One fibre brings light into this housing; a turning rotor inside sends it out through one of eight others.

Datum: rotor's axis, deck's top; mm.

- Rotor: sweeps a radius of 21.7 up to z = 32. Light goes down the axis and comes back up at a radius of 15.
- Nine ferrules enter from above, diameter 3 x 8 with heads of 5 x 8. Eight stand at radius 15, every 45° from 22.5°, tips at z = 34, and must be removable. The ninth is on the axis, its tip at z = 40.
- Beam splitter: a 6 cube on the axis, z = 34 to 40. It reflects toward +x, to a TO-18 photodiode at z = 37, with a can of diameter 4.7 and a base flange of up to 5.84. Splitter, photodiode and ninth ferrule are glued in.
- Deck: M3 threads at (-24.5, -24.5) and (24.5, 24.5).
- An assembler shifts the housing sideways, from above, until all eight channels read alike.
- It must be dark inside. 1,500 a year.

All nine fibres and the splitter must keep their places relative to one another, so one block holds them: 6061, milled to 58 x 58 x 48 mm and anodised black.

From below, a room 46 mm square and 33.5 mm high clears the rotor by 1.3 mm at the sides and 1.5 mm above. Over it, an 8.6 mm bore centres the cube by its corners, which measure 8.5 mm across. A 6 mm bore from the side takes the photodiode. Its can would pass through 4.8 mm, but its base flange, which is up to 5.84 mm across, would not, and the photodiode couldn't reach the cube. The bore leaves 0.5 mm of metal over the room. The flange's tab is clipped off, and black glue round the flange keeps light out.

The eight outer ferrules have 3.1 mm bores, with their heads sunk 6 mm in 5.2 mm seats that set the tips' height. Two M3 set screws from each side, at z = 45, grip those heads, so a fibre can be changed. The middle ferrule's head rests on the housing's top, and its tip meets the cube.

The two fixing holes are 3.4 mm for M3, which lets the housing shift 0.2 mm each way. Their heads sit deep, at z = 24, in 6.5 mm wells that a hex key reaches from above.

The part in OpenSCAD (millimetres):

```openscad
// Distributor.

$fn = 96;

M3_CLEAR = 3.4;
FERRULE_BORE = 3.1;
FERRULE_SEAT = 5.2;
ROTOR_R = 15;
SPLITTER = 6;
HOUSING = 58;
HOUSING_H = 48;
ROOM = 46;
ROOM_H = 33.5;
SPLITTER_Z = 34;
FERRULE_SUNK = 6;
HOUSING_SCREWS = [[-24.5, -24.5], [24.5, 24.5]];
HOUSING_FOOT = 24;
eps = 0.01;

function ring(r, count, first = 0) =
    [for (i = [0 : count - 1]) r * [cos(first + 45 * i), sin(first + 45 * i)]];

CHANNELS = ring(ROTOR_R, 8, 22.5);
SIDE_SCREWS = [for (side = [-1, 1]) [0, side * CHANNELS[0][1]]];
SIDE_DEPTH = HOUSING / 2 - CHANNELS[0][0];

module rounded_square(size, r) {
    offset(r = r) square(size - 2 * r, center = true);
}

module rounds(places, d) {
    for (p = places) translate(p) circle(d = d);
}

// Flat-bottomed holes into the face at z = 0 that looks up
module bores(places, d, depth) {
    for (p = places)
        translate([p[0], p[1], -depth]) cylinder(d = d, h = depth + eps);
}

module housing() {
    difference() {
        linear_extrude(HOUSING_H)
            difference() {
                rounded_square(HOUSING, 3);
                rounds(concat([[0, 0]], CHANNELS), FERRULE_BORE);
                rounds(HOUSING_SCREWS, M3_CLEAR);
            }

        translate([0, 0, -eps])
            linear_extrude(ROOM_H + eps) rounded_square(ROOM, 7);

        // centres the cube by its corners
        rotate([180, 0, 0]) bores([[0, 0]], 8.6, SPLITTER_Z + SPLITTER);

        // lets the photodiode's base flange through
        translate([HOUSING / 2, 0, SPLITTER_Z + SPLITTER / 2])
            rotate([0, 90, 0]) bores([[0, 0]], 6, HOUSING / 2);

        translate([0, 0, HOUSING_H]) {
            bores(CHANNELS, FERRULE_SEAT, FERRULE_SUNK);
            bores(HOUSING_SCREWS, 6.5, HOUSING_H - HOUSING_FOOT);
        }

        // set screws
        for (i = [0 : 3])
            rotate([0, 0, 90 * i])
                translate([HOUSING / 2, 0, HOUSING_H - FERRULE_SUNK / 2])
                    rotate([0, 90, 0]) bores(SIDE_SCREWS, 3, SIDE_DEPTH);
    }
}

housing();
```
